- Left half of a 92 g solar walking toy's trunk and gearbox. Datum: output axis and seam; x outward, (y back, z up), mm.
- Output shaft Ø2 at (0, 0), collar to x 6.1; wheel from x 9.6, its Ø4.2 hub from 7.9.
- Idler pin Ø2 x 16, centred on the seam, at (9.65, 3.14); gears to x 5.6.
- Motor Ø4 x 12 on the seam, 10.3 from the idler, at 108°.
- Right half: 2 x 8 screws at (12, -16.5), (-2.6, 12.6), heads 2.4 beyond the seam; Ø1.8 holes at (10.9, -23.2), (-2.3, 27).
- Leg guide: Ø3 shank at (1.8, -16.5), its barbs' catching faces at x 6.75; leg from x 13.6.
- Arm: Ø4.3 bore at (0, 30), x 16.05 to 23.6, screw 2 x 8.
- Stalk: 10 wide, 12.7 at its knuckle, root (16, 18.5), clicks every 45°, counted from 14° forward of upright.
- Roller: Ø10 x 5, bore 3.2, at (-9.3, 23.5).
- Motor leads: two, Ø0.6, 1.4 apart across the seam, nipped at (7.2, 27.4).
- Rebuilt as scorpion or tank: soles (the foot plates) plug on Ø3.6 pegs, one upright at x 8.9, y 9, to z 44, one on the seam at z -15, pointing back to y 26.5; a leg plugs on a cap, whose Ø2.2 x 4.5 stem is pressed in at (15.6, -6.3) from x 18.
- Tooth force 1.6 N, 26 rpm, dry.
- 200,000 a year.

Nearly every neighbour needs a pin, hole or seat at a fixed place, so I mould them all into one ABS shell with 2 mm walls. Everything pulls along x. The openings for stalk and roller lean 3 degrees, so the mould's halves close on them without scraping.

The output shaft runs straight in a 2.1 mm hole; at 26 rpm it needs no bush. Ribs bored 3.92 mm close on the 4 mm motor as the screws draw up. The screws bite in 1.7 mm pilots inside 6.3 mm bosses, and two 1.6 mm pegs line up the seam.

The arm's pin ends at x 23.7, 0.1 mm past the arm, so its screw can be tight while the arm swings. The stalk's root is an octagon, 3 mm across flats, which gives the 45 degree clicks. A ledge inside the leg guide's boss catches the barbs. Inner walls keep stalk and roller apart from the gears.

CAD program (CadQuery, mm):

```python
"""Left body."""

import math
import cadquery as cq

SHELL = 2.0
WALL = 1.2
DRAFT = 1.0
RIB_DRAFT = 0.6
SHUT_OFF = 3  # the lean of a window's edge, along which the mould's halves shut on each other
PLAY = 0.2  # on the diameter of what runs
GAP = 0.15  # between faces that pass each other
SNUG, CRUSH = 0.04, 0.2  # a peg's socket is so much too small, across its flats and over its ribs (twice the moulding's scatter)
LEAD_IN = 0.3
PEG_D, PEG_LENGTH, SOCKET_D = 1.6, 2.0, 3.6  # the pegs that locate or close two halves
FORM_PEG_D = 3.6
MODULE = 0.4
PINION_TEETH = 9
WHEEL_TEETH = 42
GEAR_PLAY = 0.1  # on the diameter of the loose gears and of the output shaft's bearings; with all of it taken up, the contact ratio is still 1.07
CENTRES = MODULE * (PINION_TEETH + WHEEL_TEETH) / 2 - 0.05  # set close, since the load pushes the gears apart in their play
GEAR_LINE = 18  # from the output axis to the idler axis, above +y
SHAFT_D = 2.0
IDLER_LENGTH = 16
COLLAR_T = 0.6
GEAR_FACE, PINION_FACE, GEAR_HUB_D, GEAR_ROOM_D = 1.2, 2.0, 4.2, 18
THIRD_X = 2.4
COLLAR_X = 5.5
BEARING_X = COLLAR_X + COLLAR_T + GAP
MOTOR_D = 4
MOTOR_LENGTH = 12
MOTOR_SHAFT_D = 0.7
MOTOR_NIP = 0.08
MOTOR_FACE = 10.3
LEAD_D, LEAD_SPACING, LEAD_NOTCH = 0.6, 1.4, (7.2, 27.4)  # where the leads pass through the channel's wall
BELLY_X, CHEST_X, WAIST_X, CHANNEL_X, CROTCH_X = 9.2, 13.3, 6.3, 6.7, 5.2
BELLY_R, BELT_Z, CHEST_BLEND = 12.3, 3, 1.5
BELLY = [(0, 9.9), (7.5, 9.2, 4), (BELLY_R, 6.3, 2.5), (BELLY_R, BELT_Z + 0.35), (BELLY_R - 0.3, BELT_Z), (BELLY_R, BELT_Z - 0.35), (BELLY_R, -18), (0, -18)]
BELLY_ROOM = [(0, 8.7), (6.4, 8.4, 2), (BELLY_R - SHELL, 5.4, 1.3), (BELLY_R - SHELL, -18), (0, -18)]
BELLY_SIDE = [(-15, 1), (-8.8, -7.2), (-1.5, -16), (10, -16), (10, 13), (-15, 13)]
CROTCH = [(-8, -5.5), (-11, -9, 2), (-4, -18.7, 2), (-1.8, -20, 1), (5, -20), (5, -5.5)]
CARAPACE = [(7, -27, 2), (14.5, -27, 3), (21, -17, 12), (23, -9, 12), (23, 8, 6), (17.5, 16, 1), (4, 16, 1), (0, 6, 1), (0, -18, 1)]
CARAPACE_CROWN = [(0, 0), (7, 1.4), (13, 3.9)]  # x, and how far the outline has drawn in
WAIST = [(-7, 4), (-6.8, 11), (-8.6, 21.4), (10, 21.4), (10, 4)]
BACK = [(5, 9), (5, 28), (19.5, 28), (19.5, 9)]
CHEST = [(-6.6, 15.4, 3), (-12.8, 19.8, 3), (-13.2, 27, 3), (-11.5, 31, 2), (-3.5, 34.3, 3), (8, 36, 3), (18, 37.3, 2), (22, 26.7, 2), (11.7, 15.4, 2)]
CHEEK = [(-11.3, 29), (-9.5, 36.2, 2), (0, 38.8, 3), (4, 34), (4, 29)]
CHANNEL = [(-16, 30.6), (7, 30.6), (11.2, 13.6), (32, 13.6), (32, 48), (-16, 48)]
CHANNEL_EASE, WINDOW_EASE = 0.18, 0.1  # the channel and the roller's window are so much larger at the seam, so their leaning edges clear stalk and roller
CHANNEL_WALL = [(-14, 34), (-5, 34), (-5, 31), (7.3, 31), (11.5, 14), (22, 14), (22, 12.4), (10.2, 12.4), (6, 29.4), (-14, 29.4)]
CHEST_GROOVES = [((4.8, 17), (1.5, 24)), ((10.5, 17.5), (8.5, 26))]
REAR_LUG = [(18, 32.5), (18, 37), (25, 40, 0.8), (27.5, 33.5, 0.8)]
REAR_LUG_WINDOW = [(22, 34.6), (22, 36.8), (24.2, 37.7), (25.3, 34.9)]
WHEEL_RECESS_R = 13.6
GUIDE, GUIDE_BOSS_D, GUIDE_D = (1.8, -16.5), 7, 4.2
RING_SHANK_D = 3
RING_LEDGE_X = 7
SHOULDER, SHOULDER_BOSS_D, SHOULDER_PIN_D = (0, 30), 7, 4
SIDE_PEG = (15.6, -6.3)
SIDE_PEG_D = 4.6
SIDE_PEG_X = 18
CAP_STEM_D, CAP_STEM_LENGTH = 2.2, 4.5  # longer and tighter than the cap's fit in a leg, so the cap stays in the body
TOP_PEG, TOP_PEG_Z = (8.9, 9), 44
DORSAL_PEG_Z, DORSAL_PEG_Y = -15, (20, 26.5)
DIMPLE_D, DIMPLES = 1.2, [(13.4, -12.6), (10.6, -20.4)]
ROLLER = (-9.3, 23.5)
ROLLER_WIDTH = 5
AXLE_D = 3
ROLLER_WINDOW = [(-16, 15), (-6.8, 15), (-6.8, 28.6), (-16, 28.6)]
ROLLER_WALL = [(-6.2, 14.4), (-3.9, 19.6), (-3.9, 30), (-2.7, 30), (-2.7, 19.3), (-4.2, 14)]
BODY_SCREWS, BODY_PEGS = [(12, -16.5), (-2.6, 12.6)], [(10.9, -23.2), (-2.3, 27)]
BODY_PEG_RIB = 2  # ties each locating post to the nearest wall, and ends in it
SCREW_LENGTH = 8
PILOT_D = 1.7
SCREW_SEAT_X, SCREW_WELL_D, SCREW_BOSS_D = 2.4, 4.3, 6.3
CRADLE_RIBS, CRADLE_WIDTH, CRADLE_BACK, CRADLE_RIB = (2, 8.5), 6.4, 4.8, 1.0  # behind the motor's face
WHEEL_X = 9.6
WHEEL_HUB_X = 7.9  # the hub reaches into the body's wall, so the shaft ends short of the crank's socket
LINK_X = 13.6
LINK_T = 2.3
FORK_PLAY = 0.1
ROCKER_X = LINK_X + LINK_T + GAP
SHELL_X = 21.2
SHELL_T = 2.4
SHOULDER_SEAT_X = SHELL_X + SHELL_T + 0.1
STALK_ROOT = (16, 18.5)
STALK_PIN_D = 3
STALK_HALF = 5
LOWER_JAW, ROOT_FLATS = 3.2, 8  # the lower stalk's jaws are thick, and click from flat to flat of the root pins
STALK_ANGLES = (14, 115, 94)


def polar(radius, angle):
    return radius * math.cos(math.radians(angle)), radius * math.sin(math.radians(angle))


def turned(point, angle, about=(0, 0)):
    """A point of an outline, turned about the origin and then moved to about."""
    c, s = polar(1, angle)
    return (about[0] + point[0] * c - point[1] * s, about[1] + point[0] * s + point[1] * c, *point[2:])


def slope(angle):
    return math.tan(math.radians(angle))


def box(u0, u1, v0, v1, radius=0):
    return [(u0, v0, radius), (u1, v0, radius), (u1, v1, radius), (u0, v1, radius)]


def slot(a, b, width):
    """Outline of a round-ended slot between two centres."""
    length, angle = math.dist(a, b), math.degrees(math.atan2(b[1] - a[1], b[0] - a[0]))
    return [turned(p, angle, a) for p in box(-width / 2, length + width / 2, -width / 2, width / 2, width / 2)]


def contour(x, outline, inset=0):
    """The closed wire of an outline of (y, z, corner radius) at x, with every side drawn in by inset."""
    spots = [cq.Vector(p[0], p[1]) for p in outline]
    ways = [(b - a).normalized() for a, b in zip(spots, spots[1:] + spots[:1])]
    hand = math.copysign(1, sum(a.cross(b).z for a, b in zip(spots, spots[1:] + spots[:1])))
    ends = []
    for k, (spot, given) in enumerate(zip(spots, outline)):
        before, after = ways[k - 1], ways[k]
        bend = math.atan2(before.cross(after).z, before.dot(after))
        inward = cq.Vector(0, 0, hand).cross(before + after) * (1 / (1 + before.dot(after)))
        radius = max(given[2] - inset * math.copysign(1, bend * hand), 0.2) if given[2:] and given[2] else 0
        corner = spot + inward * inset
        reach = radius * math.tan(abs(bend) / 2)
        middle = corner + (after - before).normalized() * (radius * (1 / math.cos(bend / 2) - 1))
        ends.append((corner - before * reach, middle, corner + after * reach, radius))
    path = cq.Workplane("YZ", origin=(x, 0, 0)).moveTo(ends[0][0].x, ends[0][0].y)
    for (_, middle, last, radius), following in zip(ends, ends[1:] + ends[:1]):
        if radius:
            path = path.threePointArc((middle.x, middle.y), (last.x, last.y))
        if (following[0] - last).Length > 1e-5:
            path = path.lineTo(following[0].x, following[0].y)
    return path.close()


def skin(levels, smooth=False):
    """Lofts through levels of (x, outline, inset)."""
    wires = [contour(x, outline, inset).val() for x, outline, inset in levels]
    return cq.Workplane(obj=cq.Solid.makeLoft(wires, not smooth))


def pad(outline, start, end, draft=0, edge=0, inset=0):
    """Extrudes an outline from start to end, narrowing by the draft, with a chamfer of edge round its end."""
    way, taper = math.copysign(1, end - start), abs(end - start) * slope(draft)
    if draft or edge:
        chamfered = [(end - way * edge, outline, inset + taper)] if edge else []
        return skin([(start, outline, inset), *chamfered, (end, outline, inset + taper + edge)])
    return contour(start, outline, inset).extrude(end - start)


def spin(at, profile):
    """Revolves a profile of (x, radius) about the line along x through at."""
    return cq.Workplane("XY", origin=(0, *at)).polyline(profile).close().revolve(360, (0, 0), (1, 0))


def post(at, d, start, end, draft=0, edge=0):
    """A round boss or peg, d across at its start, with a lead-in of edge at its end."""
    way, tip = math.copysign(1, end - start), d / 2 - abs(end - start) * slope(draft)
    lead = [(end - way * edge, tip)] if edge else []
    return spin(at, [(start, 0), (start, d / 2), *lead, (end, tip - edge), (end, 0)])


def bore(at, d, start, end, draft=0, edge=0):
    """The core of a hole, d across at its start, where edge chamfers its mouth."""
    way, tip = math.copysign(1, end - start), d / 2 - abs(end - start) * slope(draft)
    mouth = [(start, d / 2 + edge), (start + way * edge, d / 2)] if edge else [(start, d / 2)]
    return spin(at, [(start, 0), *mouth, (end, tip), (end, 0)])


def socket(at, peg_d, start, end, snug=SNUG):
    """The core of a hexagonal hole with a lead-in. Its flats steady the peg, a sharp rib on every other flat crushes on it and still grips
    where the hole comes out large, and the corners take what is crushed, so the boss doesn't split."""
    flat, crest = (peg_d - snug) / 2, (peg_d - CRUSH) / 2
    side, foot = flat * slope(30), 1.5 * (flat - crest)
    third = [(flat, -side), (flat, -foot), (crest, 0), (flat, foot), (flat, side)]
    hexagon = pad([turned(p, 120 * k + 30, at) for k in range(3) for p in third], start, end)
    return hexagon.union(bore(at, 2 * math.hypot(flat, side) + 0.1, start, start + math.copysign(0.4, end - start), 45))


ORIGIN = (0, 0)
IDLER = polar(CENTRES, GEAR_LINE)
MOTOR_LINE = GEAR_LINE + 90


def body_form(wall=0):
    """The left half of the body as a solid; with a wall, the room inside it."""
    belly = (
        contour(0, [(-r, *rest) for r, *rest in (BELLY_ROOM if wall else BELLY)])
        .revolve(180, (0, 0), (0, 1))
        .intersect(pad(BELLY_SIDE, -1, BELLY_X - wall, DRAFT, inset=wall))
    )
    crown = CARAPACE_CROWN[-1][0]
    form = (
        skin([(x * (1 - wall / crown), CARAPACE, inset + wall * (1 - 0.4 * x / crown)) for x, inset in CARAPACE_CROWN], smooth=True)
        .cut(post(ORIGIN, 2 * (WHEEL_RECESS_R + wall), BELLY_X - wall, CHEST_X + 1, -DRAFT))
        .union(belly)
        .union(pad(CROTCH, 0, CROTCH_X - wall, 3, edge=1.8 - wall / 2, inset=wall))
        .union(pad(WAIST, 0, WAIST_X - wall, 2, edge=0 if wall else 0.9, inset=wall))
        .union(pad(BACK, 0, BELLY_X - wall, DRAFT, inset=wall))
    )
    if wall:
        return (
            form
            .union(pad(CHEST, 0, CHEST_X - wall, DRAFT, inset=wall))
            .union(post(ORIGIN, GEAR_ROOM_D, 0, COLLAR_X + GAP, DRAFT, 0.2))
        )
    return form.union(pad(CHEST, 0, CHEST_X, DRAFT).faces(">X").edges().fillet(CHEST_BLEND))


def on_motor(along, aside):
    """A place in the body, measured along the motor's axis from the idler axis."""
    return turned((along, aside), MOTOR_LINE, IDLER)


def body_fittings(idler_boss_x):
    """What stands in the room inside the body."""
    # shaft bearings
    fittings = (
        post(ORIGIN, GEAR_HUB_D, BEARING_X, CHEST_X, -DRAFT)
        .union(post(ORIGIN, GEAR_HUB_D + 0.6 + 2 * WALL, BEARING_X + GAP, CHEST_X, -DRAFT))
        .union(post(IDLER, GEAR_HUB_D, idler_boss_x, CHEST_X, -DRAFT))
    )
    # motor cradle, with a stop at each end of the can
    for along in (-CRADLE_RIB - 0.1, *CRADLE_RIBS, MOTOR_LENGTH + 0.1):
        rib = box(MOTOR_FACE + along, MOTOR_FACE + along + CRADLE_RIB, -CRADLE_BACK, CRADLE_WIDTH / 2)
        fittings = fittings.union(pad([on_motor(u, v) for u, v, _ in rib], 1.3 if along > MOTOR_LENGTH else 0, CHEST_X, -DRAFT))
    # screw bosses and locating posts
    for at in BODY_SCREWS:
        fittings = fittings.union(post(at, SCREW_BOSS_D, 0, CHEST_X, -DRAFT))
    for y, z in BODY_PEGS:
        fittings = fittings.union(pad(slot((y, z), (y, z + math.copysign(BODY_PEG_RIB, z)), SOCKET_D), 0, CHEST_X, -DRAFT))
    return (
        fittings
        .union(post(GUIDE, GUIDE_BOSS_D - 0.4, 0, CHEST_X, -DRAFT))
        .union(post(STALK_ROOT, STALK_PIN_D + 2.4, STALK_HALF, CHEST_X, -DRAFT))
        # two walls shut the gear chamber off from the stalk's channel and the roller's window
        .union(pad(CHANNEL_WALL, 0, CHEST_X, -DRAFT))
        .union(pad(ROLLER_WALL, 0, CHEST_X, -RIB_DRAFT))
        .union(pad(slot(ROLLER, (ROLLER_WINDOW[0][0], ROLLER[1]), AXLE_D + 0.8), ROLLER_WIDTH / 2 + GAP, CHEST_X, -DRAFT))
    )


def left_body():
    """The left body half, lying to +x, with the dowels and the screws' pilots."""
    idler_boss_x = THIRD_X + GEAR_FACE + PINION_FACE + GAP
    body = (
        body_form()
        .union(post(GUIDE, GUIDE_BOSS_D, 0, LINK_X - FORK_PLAY, DRAFT))
        .union(pad(CHEEK, CHANNEL_X, CHANNEL_X + 2))
        # a sole that is plugged on the top pegs seats on this lug
        .union(pad(REAR_LUG, BELLY_X, BELLY_X + 2))
        .cut(pad(REAR_LUG_WINDOW, BELLY_X, BELLY_X + 2))
    )
    # each half has half of the dorsal peg, which takes a sole as the tank's deck
    root, tip = DORSAL_PEG_Y
    dorsal_peg = (
        cq.Workplane("YZ", origin=(0, 0, DORSAL_PEG_Z))
        .polyline([(root, 0), (root, FORM_PEG_D / 2), (tip - LEAD_IN, FORM_PEG_D / 2), (tip, FORM_PEG_D / 2 - LEAD_IN), (tip, 0)])
        .close()
        .revolve(180, (0, 0), (1, 0))
    )
    body = body.union(dorsal_peg).cut(body_form(SHELL).cut(body_fittings(idler_boss_x)))
    # channel for the folded stalk, and the stalk's root pin, whose flats set it every 45 degrees
    corner = (STALK_PIN_D / 2, STALK_PIN_D / 2 * slope(180 / ROOT_FLATS))
    root_pin = [turned(corner, STALK_ANGLES[0] + k * 360 / ROOT_FLATS, STALK_ROOT) for k in range(ROOT_FLATS)]
    body = (
        body
        .cut(pad(CHANNEL, 0, CHANNEL_X, SHUT_OFF, inset=-CHANNEL_EASE))
        .union(post(STALK_ROOT, STALK_PIN_D + 1.4, CHANNEL_X + WALL / 2, STALK_HALF + GAP, DRAFT))
        .union(pad(root_pin, STALK_HALF + GAP, STALK_HALF - LOWER_JAW - 0.2, edge=0.2))
        # window and axle of the roller
        .cut(pad(ROLLER_WINDOW, 0, ROLLER_WIDTH / 2 + GAP, SHUT_OFF, inset=-WINDOW_EASE))
        .union(post(ROLLER, AXLE_D, ROLLER_WIDTH / 2 + GAP, 0.1, edge=LEAD_IN))
    )
    # the body screws draw the cradle's ribs shut on the motor's can, and a notch in the channel's wall nips the leads, so a pull doesn't reach the tags
    notch = [turned(p, 0, LEAD_NOTCH) for p in box(-WALL, WALL, 0.05 - LEAD_D / 2, LEAD_D / 2 - 0.05)]
    motor = cq.Workplane(cq.Plane((0, *on_motor(MOTOR_FACE, 0)), (1, 0, 0), (0, *polar(1, MOTOR_LINE))))
    body = (
        body
        .cut(pad(notch, 0, (LEAD_SPACING + LEAD_D) / 2 + 0.1))
        .cut(motor.circle((MOTOR_D - MOTOR_NIP) / 2).extrude(MOTOR_LENGTH))
        .cut(motor.circle(MOTOR_SHAFT_D).extrude(1.5 * CRADLE_RIB, both=True))
        # shaft holes; at 26 rpm and 0.4 MPa the steel runs straight in the ABS
        .cut(bore(ORIGIN, GEAR_HUB_D + 0.6, WHEEL_X, WHEEL_HUB_X - PLAY, DRAFT))
        .cut(bore(ORIGIN, SHAFT_D + GEAR_PLAY, BEARING_X, WHEEL_X, edge=0.2))
        .cut(socket(IDLER, SHAFT_D, idler_boss_x, IDLER_LENGTH / 2 + 0.2))
        # hole and ledge for the guide ring's shank
        .cut(bore(GUIDE, GUIDE_D + 0.2, 0, RING_LEDGE_X, RIB_DRAFT))
        .cut(bore(GUIDE, RING_SHANK_D + PLAY, LINK_X - FORK_PLAY, RING_LEDGE_X, RIB_DRAFT, LEAD_IN))
        # shoulder boss; its pin is longer than rocker and shell, so the screw leaves them free
        .union(post(SHOULDER, SHOULDER_BOSS_D, CHEST_X - WALL, ROCKER_X - GAP, DRAFT))
        .union(post(SHOULDER, SHOULDER_PIN_D + 0.1, ROCKER_X - GAP, SHOULDER_SEAT_X, RIB_DRAFT))
        .cut(bore(SHOULDER, PILOT_D, SHOULDER_SEAT_X, CHEST_X + 1, 0.8, 0.2))
        # the side peg's cap takes a leg as the tank's flank; the top pegs take a sole as the tail's rest in the scorpion and the tank
        .union(post(SIDE_PEG, SIDE_PEG_D, CARAPACE_CROWN[-1][0] - WALL, SIDE_PEG_X, DRAFT))
        .cut(socket(SIDE_PEG, CAP_STEM_D - SNUG, SIDE_PEG_X, SIDE_PEG_X - CAP_STEM_LENGTH - 0.3))
    )
    top_peg_root = CHEST[5][1] - 0.6
    body = body.union(
        cq.Workplane("XY", origin=(*TOP_PEG, top_peg_root))
        .circle(FORM_PEG_D / 2)
        .extrude(TOP_PEG_Z - top_peg_root)
        .faces(">Z")
        .edges()
        .chamfer(LEAD_IN)
    )
    for a, b in CHEST_GROOVES:
        body = body.cut(pad(slot(a, b, 1.6), CHEST_X + 1, CHEST_X - 0.3))
    for at in DIMPLES:
        body = body.cut(bore(at, DIMPLE_D, CHEST_X, CARAPACE_CROWN[-1][0] - 0.8))
    for at in BODY_SCREWS:
        body = body.cut(bore(at, SCREW_WELL_D, SCREW_LENGTH - SCREW_SEAT_X + 0.4, CHEST_X + 1, -DRAFT))
        body = body.cut(bore(at, PILOT_D, 0, CHEST_X, 0.8, 0.2))
    for at in BODY_PEGS:
        body = body.union(post(at, PEG_D, 0, -PEG_LENGTH, edge=LEAD_IN))
    return body


result = left_body()
```
